An M6 hexagon bolt, 10 mm across the flats, clamps a carbon laminate spring with 6.7 kN, but the spring's hole is 8 mm wide, so the head alone would hardly rest on it. Design what goes between them, keeping the pressure on the laminate below 30 MPa. With the hole's axis as datum, the spring's outer edge is 12 mm away on one side and a slit 15 mm away on the other, and the top is flat for 12 mm ahead and behind. It lives inside a damp shoe; 1,200 a year.

Directly under the head only about 36 mm² of laminate would carry the bolt: 185 MPa, six times the limit. A washer 21 mm across rests on 296 mm² outside the 8 mm hole and brings that to 23 MPa, and its rim stays 1.5 mm inside the spring's edge.

To spread the load it has to be stiff near the bolt, so it is 3 mm thick there. Bending dies away toward the rim, and the top slopes down to 1.3 mm, which also leaves no tall edge beside the bolt. The flat on top is 12 mm wide, just enough for the head's 11.5 mm corners. The bore is 6.4 mm.

The cone makes it a turned part: stainless 303, which cuts freely, parted from bar, tumbled and polished.

The part in FreeCAD (millimetres):

```python
"""Forefoot washer."""

import FreeCAD as App
import Part
from FreeCAD import Vector

BOLT_HOLE = 6.4
WASHER_D, WASHER_T, WASHER_RIM, WASHER_LAND = 21, 3, 1.3, 12
EDGE_BREAK = 0.3

bore, rim = BOLT_HOLE / 2, WASHER_D / 2
profile = Part.makePolygon([
    Vector(bore, 0, 0),
    Vector(rim, 0, 0),
    Vector(rim, 0, WASHER_RIM),
    Vector(WASHER_LAND / 2, 0, WASHER_T),
    Vector(bore + EDGE_BREAK, 0, WASHER_T),
    Vector(bore, 0, WASHER_T - EDGE_BREAK),
    Vector(bore, 0, 0),
])
washer = Part.Face(profile).revolve(Vector(0, 0, 0), Vector(0, 0, 1), 360)

result = washer
Part.show(result)
```
